This part closes the top of a water channel in a robot mop and connects its feed hose, 30,000 times a year. The channel part is ABS, with a flat rim 258 × 9 mm with 2 mm corners round an opening of 254.6 × 5.6 mm with 1 mm corners, and it hangs with that rim 1.6 mm below a chassis roof 2 mm thick. A soft hose, 2 mm inside and 4 outside, arrives from above through a 6 mm hole in the roof, 125 mm from the channel's middle on its long axis; the joint must stay tight against water with detergent at a small pump's pressure.

The joint is over half a metre long and must never be opened, so I weld it rather than fit a gasket. That asks for the same plastic as the channel: moulded ABS. Both faces are flat, with no ridge for ultrasound to melt, so they are welded with solvent.

The plate is 1.6 mm thick, which fills the gap to the roof, and has the rim's outline. A tongue 0.8 mm deep drops into the opening with 0.15 mm of play on each side and centres the plate while it is welded.

The hose needs a spigot that reaches through the roof. It stands 8 mm high, 6 of them above the roof, and is 3.6 mm thick at its foot, so the stretched hose grips without a clip. The stretched hose is about 5 mm thick and still passes the 6 mm hole. A 1.5 mm bore leaves about 1 mm of wall.

The model, in FreeCAD:

```python
"""Nozzle cover. The origin is on the floor under the robot's middle; the channel's middle is at x = 0, y = 58, its rim at z = 40.4 and the roof's underside at z = 42."""

import math
import FreeCAD as App
import Part
from FreeCAD import Vector

DRAFT = 1
ROOF_Z = 42
NOZZLE_Y = 58
FEED_X = -125
SPIGOT = 3.6


def patch(u, v, length, width, radius, bottom, top):
    """A plate around (u, v) with rounded upright edges."""
    box = Part.makeBox(length, width, top - bottom, Vector(u - length / 2, v - width / 2, bottom))
    upright = [e for e in box.Edges if abs(e.tangentAt(e.FirstParameter).z) > 0.9]
    return box.makeFillet(radius, upright)


NOZZLE_TOP = ROOF_Z - 1.6

cover = patch(0, NOZZLE_Y, 258, 9, 2, NOZZLE_TOP, ROOF_Z)
rib = patch(0, NOZZLE_Y, 254.3, 5.3, 1, NOZZLE_TOP - 0.8, NOZZLE_TOP)
spigot = Part.makeCone(SPIGOT / 2, SPIGOT / 2 - 8 * math.tan(math.radians(DRAFT)), 8, Vector(FEED_X, NOZZLE_Y, ROOF_Z))  # for the feed tube
cover = cover.multiFuse([rib, spigot]).removeSplitter()
cover = cover.cut(Part.makeCylinder(1.5 / 2, ROOF_Z + 8 - (NOZZLE_TOP - 1), Vector(FEED_X, NOZZLE_Y, NOZZLE_TOP - 1)))

result = cover
Part.show(result)
```
